- Quietens the exhaust of an air hammer and keeps a lock pin from falling out.
- Heights from the lower edge of a groove in the cylinder. Groove: 61 mm diameter, 5 mm wide, in a 64 mm body.
- Four 11 mm exhaust ports at 45 mm height, spread round the cylinder.
- Handle collar: 84 mm diameter, from 79 to 106 mm. The lock pin's end lies in its side at 88 mm.
- A plug with a 13 mm hexagon head stands 58 mm off the axis, from 95 mm up.
- It goes on from the nose, over the 64 mm body, and comes off for service without tools.
- About 28 l/s of cold, oily air in pulses, at 27 blows a second; knocks and dirt.
- 3,000 a year.

Oil, knocks and a fit without fasteners point to rubber: NBR of 90 Shore A, compression-moulded between two halves on a core.

The lower lip has a 60 mm bore. It stretches over the 64 mm body and snaps into the groove. The mouth, 83 mm wide, grips the 84 mm collar. At 94 mm long it covers the 8 mm lock pin, which reaches up to 92 mm, and ends 1 mm below the plug. The outside is 102 mm, nearly 103 once stretched over the collar. A longer one, beside the plug, would only just clear a flat of the hexagon. But the plug's thread may stop it at any angle, and a corner turned inward reaches 50.5 mm from the axis, which would be 0.9 mm into the rubber.

Between cylinder and rubber there is 9.5 mm of room above the tapered end, where the pulses even out. The inside only widens toward the mouth, so the core draws straight out.

Nine 6 mm holes give 254 mm², a mean speed of about 110 m/s. They are parallel and on one side, so they form along the mould's pull, and the exhaust leaves in one direction. They sit in the tapered end, where the wall is 5 mm. Three shallow waves run round the outside.

The model, in CadQuery:

```python
"""Muffler."""

import cadquery as cq

LIP_GROOVE_D = 61
LIP_H = 5
COLLAR_D = 84
MUFFLER_D, MUFFLER_L, MUFFLER_END_D, MUFFLER_TAPER_L = 102, 94, 74, 38  # covers the lock pin, ends below the plug
WAVES, WAVE_PITCH, WAVE_DEPTH, WAVE_R, WAVE_Z = 3, 10.5, 1.3, 5, 45
MUFFLER_WALL, MUFFLER_MOUTH_D, LIP_D = 5, COLLAR_D - 1, LIP_GROOVE_D - 1  # 90 Shore A, tight on collar and groove
VENT_D, VENT_PITCH, VENT_ROWS = 6, 10, ((5, 23.5), (4, 16))  # holes in the row, height


def outline(corners):
    """A sketch through corners (x, y), or (x, y, radius) where they are rounded."""
    points = [corner[:2] for corner in corners]
    sketch = cq.Sketch().polygon([*points, points[0]])
    for x, y, radius in (corner for corner in corners if len(corner) == 3):
        sketch = sketch.reset().vertices(cq.selectors.NearestToPointSelector((x, y, 0))).fillet(radius)
    return sketch.reset()


def muffler_inside():
    """From the lip to the mouth."""
    taper = (MUFFLER_D - MUFFLER_END_D) / MUFFLER_TAPER_L
    small_d = MUFFLER_END_D + taper * LIP_H - 2 * MUFFLER_WALL
    return [(LIP_D, 0), (LIP_D, LIP_H), (small_d, LIP_H), (MUFFLER_MOUTH_D, LIP_H + (MUFFLER_MOUTH_D - small_d) / taper), (MUFFLER_MOUTH_D, MUFFLER_L)]


r = MUFFLER_D / 2
wave_top = WAVE_Z + (WAVES - 1) * WAVE_PITCH
wave_corners = cq.selectors.BoxSelector((r - 0.01, WAVE_Z - WAVE_R, -1), (r + 0.01, wave_top + WAVE_R, 1))
section = (
    outline([(MUFFLER_END_D / 2, 0, 1), (r, MUFFLER_TAPER_L, 4), (r, MUFFLER_L, 1), *[(d / 2, z) for d, z in muffler_inside()[::-1]]])
    .push([(r + WAVE_R - WAVE_DEPTH, WAVE_Z + k * WAVE_PITCH) for k in range(WAVES)])
    .circle(WAVE_R, mode="s")
    .reset()
    .vertices(wave_corners)
    .fillet(WAVE_R - 1)
    .reset()
)

vents = (
    cq.Workplane("XZ")
    .pushPoints([((i - (count - 1) / 2) * VENT_PITCH, z) for count, z in VENT_ROWS for i in range(count)])
    .circle(VENT_D / 2)
    .extrude(r)
)

muffler = cq.Workplane("XZ").placeSketch(section).revolve(360, (0, 0, 0), (0, 1, 0)).cut(vents)

result = muffler
```
